At the rear of a clear acrylic chamber, the ends of the side and top panels lie flush with the rear panel's outer face, and the panels need a cap that holds them in line, hides the seams and lets light through. Heights count from the chamber's floor, widths from the centreline. The panels' outer faces are at ±148 mm and at 502 mm height; the rear panel lies between ±143 mm. Through holes in the rear panel at ±132 mm, from 65 to 365 mm high, must be closed from behind. The floor is 3 mm thick and ends in the same plane as the panels. The cap stands on a steel deck 7 mm below the floor's top; the base under it is 314 mm wide, and posts on the chamber's sides begin 17 mm forward of the panels' ends. It is wiped with water and detergent. Quantity: 1,000 a year.

One moulding can cap all the panel ends at once, and ABS can be solvent-cemented to acrylic. It is a 3 mm face with a 3 mm skirt, 312 mm wide and 517 mm high, so it stays within the base and reaches the deck.

A rib 1.6 mm thick and 2.5 mm high runs up both sides and across the top, 0.7 mm outside the panels. It puts them in line while the cement sets, and the play takes up their cutting error.

The window is 246 × 464 mm. That leaves the face covering the rear panel's outer 20 mm, which closes the holes at ±132 mm and gives a broad strip for cement.

The skirt is 18 mm deep overall and ends 2 mm short of the posts. Skirt and window have draft, and there are no side holes, so the mould opens straight without slides.

CAD program (FreeCAD, mm):

```python
"""Rear frame. The constants' heights count from under the product's feet, 140 mm below the chamber's floor."""

import math

import FreeCAD as App
import Part
from FreeCAD import Vector

BASE_H = 126
FOOT_H = 7
DECK_Z = FOOT_H + BASE_H
HEIGHT, FRAME_W, WALL, DRAFT, EDGE_R = 650, 312, 3, 0.5, 2
DOOR_H = 513
MID_Z = HEIGHT - DOOR_H / 2
REAR_T = 18
REAR_WINDOW = (246, 156, 620)
RIB_T, PANEL_PLAY = 1.6, 0.7  # ribs, and their play on the panels
PANEL_T, PANEL_X = 5, 143
OUTER_X = PANEL_X + PANEL_T
FLOOR_Z, CEILING_Z = 140, 637


def rounded_rectangle(width, height, radius, y, z):
    """A wire parallel to XY, centred on (0, y, z)."""
    a, b = width / 2, height / 2
    i, j = a - radius, b - radius
    up = Vector(0, 0, 1)
    return Part.Wire([
        Part.makeLine(Vector(-i, y - b, z), Vector(i, y - b, z)),
        Part.makeCircle(radius, Vector(i, y - j, z), up, 270, 360),
        Part.makeLine(Vector(a, y - j, z), Vector(a, y + j, z)),
        Part.makeCircle(radius, Vector(i, y + j, z), up, 0, 90),
        Part.makeLine(Vector(i, y + b, z), Vector(-i, y + b, z)),
        Part.makeCircle(radius, Vector(-i, y + j, z), up, 90, 180),
        Part.makeLine(Vector(-a, y + j, z), Vector(-a, y - j, z)),
        Part.makeCircle(radius, Vector(-i, y - j, z), up, 180, 270),
    ])


def drafted_block(width, height, radius, y, z, amount, draft):
    """A rounded block that starts full size at z and narrows along amount."""
    inset = abs(amount) * math.tan(math.radians(draft))
    start = rounded_rectangle(width, height, radius, y, z)
    end = rounded_rectangle(width - 2 * inset, height - 2 * inset, radius - inset, y, z + amount)
    return Part.makeLoft([start, end], True, True)


def frame_shell(height, depth):
    """A moulded face with a drafted skirt, z from the face into the skirt, y downward from 253.5 mm above the chamber's floor."""
    middle = (height - DOOR_H) / 2
    shell = drafted_block(FRAME_W, height, WALL, middle, depth, -depth, DRAFT)
    shell = shell.makeFillet(EDGE_R, [e for e in shell.Edges if abs(e.CenterOfMass.z) < 0.01])
    shell = shell.cut(drafted_block(FRAME_W - 2 * WALL, height - 2 * WALL, 1.5, middle, depth, WALL - depth, DRAFT))
    return shell.makeFillet(WALL / 4, [e for e in shell.Edges if abs(e.CenterOfMass.z - WALL) < 0.01])


depth = REAR_T
width, low, high = REAR_WINDOW
top = CEILING_Z + PANEL_T + PANEL_PLAY
frame = frame_shell(HEIGHT - DECK_Z, depth)

# rib that locates the panels
rib_y = MID_Z - FLOOR_Z
inner_x, inner_h = OUTER_X + PANEL_PLAY, top - FLOOR_Z
outer_x, outer_h = inner_x + RIB_T, inner_h + RIB_T
rib = Part.makeBox(2 * outer_x, outer_h, 2.5, Vector(-outer_x, rib_y - outer_h, WALL))
rib = rib.cut(Part.makeBox(2 * inner_x, inner_h, 2.5, Vector(-inner_x, rib_y - inner_h, WALL)))
frame = frame.fuse(rib).removeSplitter()

window = drafted_block(width, high - low, 2, MID_Z - (low + high) / 2, 0, WALL, 2 * DRAFT)
result = frame.cut(window).removeSplitter()
Part.show(result)
```
